Design the swinging wrist body of a welding robot, 1,500 a year. Zero is where the bend axis (y, left positive) crosses the forearm's centre; z is up.

It hangs between prong faces at y = −34 and +52. The right trunnion has an 18 mm pilot and twelve M3 on a 26 mm circle; the left has a 33 mm pilot and four M3 on 41 mm, with a bevel pinion inside. With the bend axis at zero, a 4 mm mastering pin joins the right ear to its prong at x = 0, z = 40.

The tool axis is vertical at x = 30. Its bearing, 76 × 8 mm, has its upper face at z = −152, and a 62 × 7 mm seal ends at −146. A flat cover closes the spur gears at −198; their wheel, on the tool axis, is 88 mm across. A gear shaft runs parallel at x = 0, y = 40, in bearings of 16 × 5 mm at −15.5 and 19 × 5 mm at −155. A cable guard 43 mm across passes down the tool axis.

Bend torque peaks at 51 N m, through the right trunnion. Both gear rooms hold grease; spatter is outside.

Two ears, a tube for the gear shaft and a round head have to be one stiff piece, with a cable passing between them. I sand-cast it in A356 with cores for the head's room and for the gap between the ears, then mill it from four sides and drill it in a jig.

The ears' outer faces are milled at y = −33 and +51, 1 mm clear of each prong. The right ear is 10 mm thick and takes the bend torque: 51 / 0.013 / 12 = about 330 N at each M3. The left ear is 19 mm thick because the 33 mm bevel room is sunk into it; a boss behind leaves that room a 2.5 mm floor.

The shaft runs in a 32 mm tube bored 15, which also ties the left ear to the head. All seats on the tool axis are bored from below in one direction, so they stay concentric. Each gear room gets its own greasing way, and a small bar between the ears guides the cable.

The part in CadQuery (millimetres):

```python
"""Yoke."""

import math
import cadquery as cq


def polar(radius, angle, centre=(0, 0)):
    return centre[0] + radius * math.cos(math.radians(angle)), centre[1] + radius * math.sin(math.radians(angle))


def ring(pcd, count, first=0, centre=(0, 0)):
    return [polar(pcd / 2, first + 360 * k / count, centre) for k in range(count)]


def rect(u0, u1, v0, v1, radius=0):
    return [(u0, v0, radius), (u1, v0, radius), (u1, v1, radius), (u0, v1, radius)]


def sense(way):
    return 1 if way[0] == "+" else -1


# Each round feature is its name, way, level, points and half of its section: radius, height over its level.
def bore(name, way, level, points, d, depth, lead=0):
    r = d / 2
    mouth = [(r + lead, 0), (r, -lead)] if lead else [(r, 0)]
    return name, way, level, points, [(0, 0), *mouth, (r, -depth), (0, -depth)]


def drill(name, way, level, points, d, depth):
    r = d / 2
    return name, way, level, points, [(0, 0), (r, 0), (r, -depth), (0, -depth - r * math.tan(math.radians(20)))]


def tap_drill(d, depth):
    """Diameter and full depth of the hole under a thread."""
    return round(d - COARSE[d], 2), depth + 2 * COARSE[d]


def tap(name, way, level, points, d, depth):
    core, deep = tap_drill(d, depth)
    return name, way, level, points, [(0, 0), (d / 2, 0), (d / 2, -depth), (core / 2, -depth), (core / 2, -deep),
                                      (0, -deep - core / 2 * math.tan(math.radians(20)))]


def grease_outlet(name, way, seat, at, depth):
    """A spot face, an M6 thread and the way into a gear room. Its plug is out while the room is greased."""
    return [bore(f"{name} grease outlet seat", way, seat + sense(way) * 5, [at], 9, 5), drill(f"{name} grease outlet", way, seat, [at], 4, depth),
            tap(f"{name} grease outlet plug", way, seat, [at], 6, 8)]


WRIST_OFFSET = 30
CENTRE = [(0, 0)]
DRAFT = 1.2
STOCK = 2
LEAD_IN = 0.5
BOND_GAP = 0.03
SEAT_PLAY = 0.02  # G6 seats, in which an outer ring floats
NIP = 0.2  # a clamped bearing ring stands so far proud of its seat
WRIST_ZERO_PIN = 4
COARSE = {3: 0.5, 4: 0.7, 5: 0.8, 6: 1, 8: 1.25, 10: 1.5, 12: 1.75, 16: 2}
BEARINGS = {"6800": (10, 19, 5), "688": (8, 16, 5), "crossed roller": (60, 76, 8)}
B_ZERO = (0, 40)  # a mastering pin, put in from between the ears, joins this hole in the right ear to the prong's
RIGHT_EAR, LEFT_EAR = (-33, -23), (32, 51)
BEND_BOSS_SCREWS = ring(26, 12)
T_AXIS, SHAFT_AXIS = (WRIST_OFFSET, 0), (0, 40)
GEAR_ROOM, SHIM = 33, (8.1, 10.5, 0.5)
LEFT_TRUNNION_SCREWS = ring(41, 4, 45)
WHEEL_BACK = 15
SHAFT_BEARINGS, SHAFT_FLOAT = (WHEEL_BACK + SHIM[2], 155), 0.5
YOKE_TOP = 132
YOKE_STEP = 146
YOKE_FACE = 198
# diameters and depths of the turned shapes
YOKE_HEAD = [(76, YOKE_TOP), (84, YOKE_TOP + 3), (84, YOKE_STEP - 2), (100, YOKE_STEP + 4), (100, YOKE_FACE + 4)]
LEFT_EAR_SIDE = [(49, 49, 48), (-47, 49, 48), (-47, -22, 40), (-17, -74, 8), (49, -74, 8)]
RIGHT_EAR_SIDE = [(45, 45, 44), (-43, 45, 44), (-43, -20, 40), (2, -72, 40), (6, -140, 0), (45, -140, 0)]
EAR_BOSS_D, EAR_BOSS_FACE = 42, 23
GUIDE_BAR = [(RIGHT_EAR[1] - 4, -34), (20, -34, 4), (LEFT_EAR[0] + 4, -46), (LEFT_EAR[0] + 4, -70), (16, -70, 3), (14, -56, 3), (RIGHT_EAR[1] - 4, -56)]
GUIDE_BAR_X = (36, 44)
SHAFT_TUBE_D, YOKE_CAP_AT = 32, 46
YOKE_ROOM = [(40, YOKE_TOP - 1), (40, YOKE_STEP + 2), (66, YOKE_STEP + 2), (66, 162), (86, 162), (86, YOKE_FACE + 5)]
PINION_HOUSE = [(-14, 10, 0), (34, 10, 0), (34, 46, 4), (14, 55, 6), (-14, 55, 9)]
GEAR_COVER = [(81, -33, 4), (81, 33, 4), (46, 52, 10), (14, 56, 6), (-14.5, 56, 9), (-22, 0, 30), (-15, -38, 6), (18, -52, 20), (46, -52, 10)]
GEAR_COVER_SCREWS = [(74, -27), (74, 27), (13, 50.5), (-8, -33)]
FLANGE_BEARING = 152
TOP_SEAL = (50, 62, 7)
FLANGE_RETAINER_SCREWS = ring(83, 6, 37, T_AXIS)
GEAR_FLOOR = FLANGE_BEARING + BEARINGS["crossed roller"][2] - NIP
SPUR_GREASE_WAY = (16, 40.5)
SPUR_NIPPLE, SPUR_NIPPLE_SEAT = (SPUR_GREASE_WAY[0], -139), 55
BEVEL_NIPPLE, BEVEL_NIPPLE_SEAT = (SHAFT_AXIS[1], -6), LEFT_EAR_SIDE[1][0]
BEVEL_OUTLET = (13.5, 38.5)
BEVEL_OUTLET_SEAT = 44
T_ZERO = (20, -189)  # an angle gauge joins this hole to the flange's dowel hole
EAR_SCREW = (38, -65)  # blanks a hole for accessories
YOKE_CUTS = [
    bore("gear room", "-Z", -YOKE_FACE, [T_AXIS], 91, YOKE_FACE - GEAR_FLOOR),
    bore("flange bearing seat", "-Z", -GEAR_FLOOR, [T_AXIS], BEARINGS["crossed roller"][1], GEAR_FLOOR - FLANGE_BEARING, LEAD_IN),
    bore("sleeve room", "-Z", -FLANGE_BEARING, [T_AXIS], 71, FLANGE_BEARING - YOKE_STEP),
    bore("seal seat", "-Z", -YOKE_STEP, [T_AXIS], TOP_SEAL[1], TOP_SEAL[2], LEAD_IN),
    bore("sleeve end", "-Z", TOP_SEAL[2] - YOKE_STEP, [T_AXIS], 52, 4),
    bore("cable mouth", "-Z", -YOKE_TOP - 3, [T_AXIS], 45, 4),
    bore("pinion room", "-Z", -YOKE_FACE, [SHAFT_AXIS], 21, YOKE_FACE - SHAFT_BEARINGS[1] - 5),
    bore("lower shaft bearing seat", "-Z", -SHAFT_BEARINGS[1] - 5, [SHAFT_AXIS], BEARINGS["6800"][1] + SEAT_PLAY, 5 + SHAFT_FLOAT, LEAD_IN),
    drill("shaft tube", "-Z", -SHAFT_BEARINGS[1], [SHAFT_AXIS], 15, 122),
    tap("retainer screws", "-Z", -GEAR_FLOOR, FLANGE_RETAINER_SCREWS, 3, 7.5),
    tap("cover screws", "-Z", -YOKE_FACE, GEAR_COVER_SCREWS, 3, 7.5),
    bore("bevel gear room", "+Y", LEFT_EAR[1], CENTRE, GEAR_ROOM, 25.5, LEAD_IN),
    tap("left trunnion screws", "+Y", LEFT_EAR[1], LEFT_TRUNNION_SCREWS, 3, 7.5),
    tap("accessory screw", "+Y", LEFT_EAR[1], [EAR_SCREW], 4, 8),
    bore("right trunnion pilot", "-Y", RIGHT_EAR[0], CENTRE, 18, 3.5, LEAD_IN),
    tap("right trunnion screws", "-Y", RIGHT_EAR[0], BEND_BOSS_SCREWS, 3, 7),
    drill("B mastering pin", "-Y", RIGHT_EAR[0], [B_ZERO], WRIST_ZERO_PIN, RIGHT_EAR[1] - RIGHT_EAR[0] + 2),
    bore("upper shaft bearing seat", "+Z", 49, [SHAFT_AXIS], BEARINGS["688"][1] + BOND_GAP, 49 + SHAFT_BEARINGS[0] + 5, LEAD_IN),
    *grease_outlet("bevel", "+Z", BEVEL_OUTLET_SEAT, BEVEL_OUTLET, 40),
    drill("shaft hole", "+Z", -SHAFT_BEARINGS[0] - 5, [SHAFT_AXIS], 13, 14)]
YOKE_HOLES = [
    drill("spur grease way", "-Z", -GEAR_FLOOR, [SPUR_GREASE_WAY], 3, GEAR_FLOOR + SPUR_NIPPLE[1]),
    drill("spur grease cross hole", "+Y", SPUR_NIPPLE_SEAT, [SPUR_NIPPLE], 4, 16), tap("spur grease nipple", "+Y", SPUR_NIPPLE_SEAT, [SPUR_NIPPLE], 6, 7),
    drill("bevel grease way", "-X", BEVEL_NIPPLE_SEAT, [BEVEL_NIPPLE], 4, 34), tap("bevel grease nipple", "-X", BEVEL_NIPPLE_SEAT, [BEVEL_NIPPLE], 6, 7),
    drill("T mastering pin", "+X", GEAR_COVER[0][0], [T_ZERO], WRIST_ZERO_PIN, 6)]

NORMAL = {"X": 1, "Y": -1, "Z": 1}  # the XZ workplane looks along -y


def plane_at(axis, level):
    """The workplane across an axis: its u and v are the other two coordinates in their order."""
    return cq.Workplane({"X": "YZ", "Y": "XZ", "Z": "XY"}[axis], origin=tuple(level if axis == a else 0 for a in "XYZ"))


def bends_of(corners):
    """Each corner's point, radius, directions in and out, and the angle by which the outline turns left there."""
    points = [cq.Vector(c[0], c[1], 0) for c in corners]
    for k, (corner, point) in enumerate(zip(corners, points)):
        before, after = (point - points[k - 1]).normalized(), (points[(k + 1) % len(points)] - point).normalized()
        yield point, corner[2] if len(corner) > 2 else 0, before, after, math.atan2(before.cross(after).z, before.dot(after))


def grown(corners, by):
    """The outline moved outward, or inward if by is negative."""
    bends = list(bends_of(corners))
    hand = math.copysign(1, sum(bend[4] for bend in bends))
    moved = []
    for point, radius, before, after, turn in bends:
        out = (before + after).cross(cq.Vector(0, 0, hand)).normalized() * (by / math.cos(turn / 2))
        moved.append((point.x + out.x, point.y + out.y, radius and max(radius + by * hand * math.copysign(1, turn), 0.5)))
    return moved


def rounded(corners, height=0):
    """The start, middle, end, centre and turn of the arc at each corner; a sharp corner has no middle."""
    arcs = []
    for point, radius, before, after, turn in bends_of(corners):
        point = point + cq.Vector(0, 0, height)
        back = radius * math.tan(abs(turn) / 2)
        middle = centre = None
        if radius:
            inward = (after - before).normalized()
            centre = point + inward * (radius / math.cos(turn / 2))
            middle = centre - inward * radius
        arcs.append((point - before * back, middle, point + after * back, centre, turn))
    return arcs


def outline(arcs):
    edges = []
    for (start, middle, end, _, _), following in zip(arcs, arcs[1:] + arcs[:1]):
        if middle is not None:
            edges.append(cq.Edge.makeThreePointArc(start, middle, end))
        if (following[0] - end).Length > 1e-5:
            edges.append(cq.Edge.makeLine(end, following[0]))
    return cq.Wire.assembleEdges(edges)


def pad(corners, axis, low, high):
    slab = cq.Solid.extrudeLinear(outline(rounded(corners)), [], cq.Vector(0, 0, NORMAL[axis] * (high - low)))
    return cq.Workplane(obj=slab.moved(cq.Location(plane_at(axis, low).plane)))


def boss(d, low, high, point):
    return cq.Workplane("XY", origin=(*point, low)).circle(d / 2).extrude(high - low)


def drafted_half(corners, height, edge):
    """A body on the XY plane that narrows towards its far face, whose edges are rounded."""
    near = rounded(corners)
    far = rounded(grown(corners, -math.tan(math.radians(DRAFT)) * abs(height)), height)
    faces = [cq.Face.makeFromWires(outline(near)), cq.Face.makeFromWires(outline(far))]
    for k, ((start, middle, end, centre, turn), (far_start, _, far_end, far_centre, _)) in enumerate(zip(near, far)):
        if middle is not None:
            section = cq.Wire.makePolygon([centre, start, far_start, far_centre], close=True)
            axis_end = centre + cq.Vector(0, 0, math.copysign(1, turn))
            sector = cq.Solid.revolve(section, [], math.degrees(abs(turn)), centre, axis_end)
            faces.append(cq.Workplane(obj=sector).faces("%CONE").val())
        following = (k + 1) % len(near)
        if (near[following][0] - end).Length > 1e-5:
            faces.append(cq.Face.makeFromWires(cq.Wire.makePolygon([end, near[following][0], far[following][0], far_end], close=True)))
    half = cq.Workplane(obj=cq.Solid.makeSolid(cq.Shell.makeShell(faces)))
    return half.faces(">Z" if height > 0 else "<Z").edges().fillet(edge)


def drafted(corners, axis, low, high, parting, edge):
    """A body from low to high that has the outline at the parting and narrows away from it; its far edges are rounded."""
    lower, upper = (drafted_half(corners, NORMAL[axis] * (far - parting), edge) for far in (low, high))
    return cq.Workplane(obj=lower.union(upper).val().moved(cq.Location(plane_at(axis, parting).plane)))


def turned(profile):
    """Revolves (diameter, depth) points about the T axis."""
    points = [(0, -profile[0][1]), *[(d / 2, -depth) for d, depth in profile], (0, -profile[-1][1])]
    return cq.Workplane("XZ", origin=(*T_AXIS, 0)).polyline(points).close().revolve(360, (0, 0, 0), (0, 1, 0))


def machine(body, cuts):
    """Cuts bores and holes from the body."""
    for _, way, level, points, section in cuts:
        up = sense(way) * NORMAL[way[1]]
        tool = cq.Workplane("XZ").polyline([(r, up * height) for r, height in section]).close().revolve(360, (0, 0, 0), (0, 1, 0)).val()
        body = body.cut(plane_at(way[1], level).pushPoints(points).eachpoint(lambda loc: tool.moved(loc), True))
    return body


def yoke_casting():
    ear_boss_depth = SHAFT_AXIS[1] - EAR_BOSS_FACE
    ear_boss = cq.Workplane(obj=cq.Solid.makeCone(
        EAR_BOSS_D / 2, EAR_BOSS_D / 2 - ear_boss_depth * math.tan(math.radians(DRAFT)), ear_boss_depth,
        cq.Vector(0, SHAFT_AXIS[1], 0), cq.Vector(0, -1, 0))).faces("<Y").edges().fillet(3)
    return (
        turned(YOKE_HEAD)
        .union(pad(PINION_HOUSE, "Z", -YOKE_FACE, -YOKE_TOP - 1))
        .union(pad(GEAR_COVER, "Z", -YOKE_FACE - 4, 2 - YOKE_FACE))
        .union(pad(rect(50, 81, -32, 32, 4), "Z", -YOKE_FACE, 18 - YOKE_FACE))
        .union(boss(11, -YOKE_FACE, 16 - YOKE_FACE, GEAR_COVER_SCREWS[3]))
        .union(boss(SHAFT_TUBE_D, -YOKE_TOP - 4, -10, SHAFT_AXIS))
        .union(boss(SHAFT_TUBE_D - 9, 0, YOKE_CAP_AT, SHAFT_AXIS))
        .union(drafted(LEFT_EAR_SIDE, "Y", LEFT_EAR[0], LEFT_EAR[1] + STOCK, SHAFT_AXIS[1], 3))
        .union(ear_boss)
        .union(drafted(RIGHT_EAR_SIDE, "Y", RIGHT_EAR[0] - STOCK, RIGHT_EAR[1], sum(RIGHT_EAR) / 2, 2.5))
        .union(drafted(GUIDE_BAR, "X", *GUIDE_BAR_X, sum(GUIDE_BAR_X) / 2, 2))
        .cut(turned(YOKE_ROOM))
    )


yoke = (
    yoke_casting()
    .cut(pad(rect(-26, 86, -56, 62), "Z", -YOKE_FACE - 5, -YOKE_FACE))  # cover face
    .cut(pad(rect(-62, 64, -126, 64, 11), "Y", LEFT_EAR[1], LEFT_EAR[1] + 6))  # left ear face
    .cut(pad(rect(-58, 60, -120, 60, 11), "Y", RIGHT_EAR[0] - 3, RIGHT_EAR[0]))  # right ear face
)

result = machine(yoke, YOKE_CUTS + YOKE_HOLES)
```
